- The fixed floor under the spring that throws a drone's parachute out of its canister.
- Spring: 47 mm outside, 2.8 mm wire, standing on the top face and pushing down with 162 N when cocked.
- A printed ring, 40.4 mm outside, is glued to the top face round the guide and centres the spring.
- In the centre, a 12 mm plastic guide passes up through the seat. Its 14 mm flange lies underneath, and the catch pulls up on it with the same 162 N. This can last for months.
- Support: three printed posts with screws at radius 41 mm, 120° apart.
- Around it, when cocked, stands the piston's skirt, 100.2 mm inside. It must pass freely.
- Air has to move through as the piston leaves.
- 50 a year.

A thin plastic plate would creep in months under load. A flat disc of 2 mm 7075 is enough, and laser cutting gives it complete: no bends, no machining.

While cocked, the spring pushes down on a ring and the catch pulls up at the centre, so the forces close within the plate and the posts carry almost nothing. Across a diameter, half the load acts with a mean lever of about 10 mm: 81 N x 10 mm over (47 - 12.2) x 2²/6 = 23 mm³, or 35 MPa on average. That counts only the metal under the spring. At the edge of the centre hole the stress peaks at about 80 MPa, still far below the 450 MPa or more at which 7075-T6 yields.

The disc is 92 mm across. That leaves 5 mm of plate outside the screw circle and 4 mm to the piston's skirt. The centre hole is 12.2 mm, so the guide slips in from below but its flange can't pull through.

Six 16 mm holes at radius 33 let air through and save mass. They begin at radius 25, outside the spring's 23.5, so its end coil rests on unbroken metal.

The model, in build123d:

```python
"""Spring seat."""

from math import cos, radians, sin
from build123d import *

CLEAR = {3: 3.4, 4: 4.5}                    # clearance holes
SEAT_T = 2
SEAT_D = 92
SEAT_SCREW_R = 41
GUIDE_D = 12
Z = Vector(0, 0, 1)


def sind(angle):
    return sin(radians(angle))


def cosd(angle):
    return cos(radians(angle))


def polar(r, angle):
    return r * cosd(angle), r * sind(angle)


def circle_of(d, count, start=0):
    return [polar(d / 2, start + 360 * k / count) for k in range(count)]


def disc(d, plane=Plane.XY):
    with BuildSketch(plane) as sketch:
        Circle(d / 2)
    return sketch.sketch


def boss(at, way, d, length, mode=Mode.ADD):
    extrude(disc(d, Plane(at, z_dir=way)), length, mode=mode)


SEAT_SCREWS = circle_of(2 * SEAT_SCREW_R, 3, 30)

with BuildPart() as part:
    boss((0, 0, 0), Z, SEAT_D, SEAT_T)
    Hole(GUIDE_D / 2 + 0.1)
    with Locations(*SEAT_SCREWS):
        Hole(CLEAR[3] / 2)
    with PolarLocations(33, 6):
        Hole(8)

result = part.part
```
